Please design the support between a fan's rubber mounts and the floor of its case, in an air shower for cleanrooms. Each fan stands on four mounts, two to a support.

Take the floor's top face, midway between the two mounts, as datum. The mounts are 20 mm in diameter and 205 mm apart. Each has an M6 stud 18 mm long that points down. Their seats must lie 22 mm above the floor, because the fan's outlet meets a deck overhead. The floor is 1.21 mm stainless 304, flat for 152 mm to one side of the datum and 137 mm to the other. Nobody can reach under the seats once the case is welded.

The fan weighs about 13 kg and its outlet seal adds 75 N. The motor overhangs, so reckon with all 200 N on one support. Prefiltered booth air passes over it. Yearly need: 1,200.

The studs need depth below the seat and a thread that holds itself, since no spanner gets underneath. A hat section gives both. It is 22 mm high, so an 18 mm stud ends 4 mm above the floor. Two holes of 8.7 mm, 205 mm apart, take self-clinching M6 nuts, and the mounts are simply screwed in from above.

The top is 44 mm wide, of which about 38 mm is flat between the bends, enough for a 20 mm mount. A brim of 18 mm on each side lies on the floor for spot welds, and the two legs lead the 200 N straight down into it. The length of 260 mm runs 17.5 mm past each mount and stays on the flat of the floor.

It is laser cut from 1.52 mm stainless 304 and folded on the brake. The same metal as the floor welds to it without trouble and needs no coating.

CAD program (CadQuery, mm):

```python
"""Fan bearer."""

import cadquery as cq

STOUT = 1.52
CLINCH = {4: (5.4, 7.9, 2), 5: (6.4, 8.7, 2), 6: (8.7, 11, 4)}  # hole, body, height
BRIM = 18
BEARER_L, BEARER_W, BEARER_H = 260, 44, 22
MOUNT_XS = (-80, 125)


def hat(width, height, t):
    """The sharp-cornered outline of a hat section that stands on its brims."""
    half = width / 2
    inside = half - t
    return [
        (-half - BRIM, 0), (-inside, 0), (-inside, height - t),
        (inside, height - t), (inside, 0), (half + BRIM, 0),
        (half + BRIM, t), (half, t), (half, height),
        (-half, height), (-half, t), (-half - BRIM, t),
    ]


def is_bend(edge):
    """Whether a lengthwise edge is at a bend, not at the rim of a brim."""
    return abs(edge.Center().y) < BEARER_W / 2 + BRIM / 2


def is_inner(edge):
    """Whether a bend's edge is on the inside of the bend."""
    return STOUT / 2 < edge.Center().z < BEARER_H - STOUT / 2


bearer = (
    cq.Workplane("YZ")
    .polyline(hat(BEARER_W, BEARER_H, STOUT))
    .close()
    .extrude(BEARER_L / 2, both=True)
)

# Bends: the inside radius is the sheet's thickness
bearer = bearer.edges("|X").filter(lambda e: is_bend(e) and is_inner(e)).fillet(STOUT)
bearer = bearer.edges("|X").filter(lambda e: is_bend(e) and not is_inner(e)).fillet(2 * STOUT)

# Mounting holes
bearer = (
    bearer.faces(">Z")
    .workplane(origin=(0, 0, BEARER_H))
    .pushPoints([(x - sum(MOUNT_XS) / 2, 0) for x in MOUNT_XS])
    .hole(CLINCH[6][0])
)

result = bearer
```
